To keep air out of the vessel when a vacuum pump stops, this part carries a rubber ring of its own outside diameter up against the end of the inlet, a 34 mm throat with a flat rim 1 mm wide. It rides on a stem whose 5.9 mm neck has its lower shoulder 4.8 mm below the rim and its upper one level with it; the 2 mm rubber lies on top and is squeezed to 1.8 mm under a washer on the upper shoulder. Opening moves it 10 mm down onto a guide in a chamber of 52 mm bore, where all the gas has to pass around it; shut, it holds up to 1.5 bar absolute below against vacuum above, in damp air, and 600 a year are wanted.

The outside diameter has two limits. It must back the rubber under the whole rim, which is 36 mm across, and it must let the gas by when open. At 39 mm it passes the rim by 1.5 mm all round and leaves (52² − 39²) × π/4 = 929 mm² to the chamber wall, slightly more than the throat's 908 mm². At 40 mm the gap would be 867 mm² and become the narrower place.

The thickness follows from the stem: 4.8 mm between the shoulders less 1.8 mm of squeezed rubber is 3 mm. Shut, the disc carries 0.15 × 1,018 = 153 N, a light load for this thickness. The 6 mm hole slips over the neck; the rubber seals there.

I turn it from 40 mm bar in aluminium 6061-T6, which stands damp air without a coating and needs only a light cut on the outside.

CAD program (build123d, mm):

```python
"""Valve disc."""

from build123d import *

DISC_D = 39
DISC_T = 3
DISC_HOLE = 6


def turned(profile):
    """A solid of revolution about z from (diameter, z) corners; a third number rounds that corner."""
    with BuildPart() as piece:
        with BuildSketch(Plane.XZ):
            add(outline([(d / 2, *rest) for d, *rest in profile]))
        revolve(axis=Axis.Z)
    return piece.part


def outline(corners):
    """A polygon of (u, v) corners; a third number rounds that corner."""
    with BuildSketch() as shape:
        with BuildLine():
            Polyline(*[c[:2] for c in corners], close=True)
        make_face()
        for u, v, radius in (c for c in corners if len(c) == 3):
            fillet(shape.vertices().sort_by_distance((u, v, 0))[0], radius)
    return shape.sketch


outer = DISC_D
inner = DISC_HOLE
length = DISC_T

result = turned([(inner, 0), (outer, 0), (outer, length), (inner, length)])
```
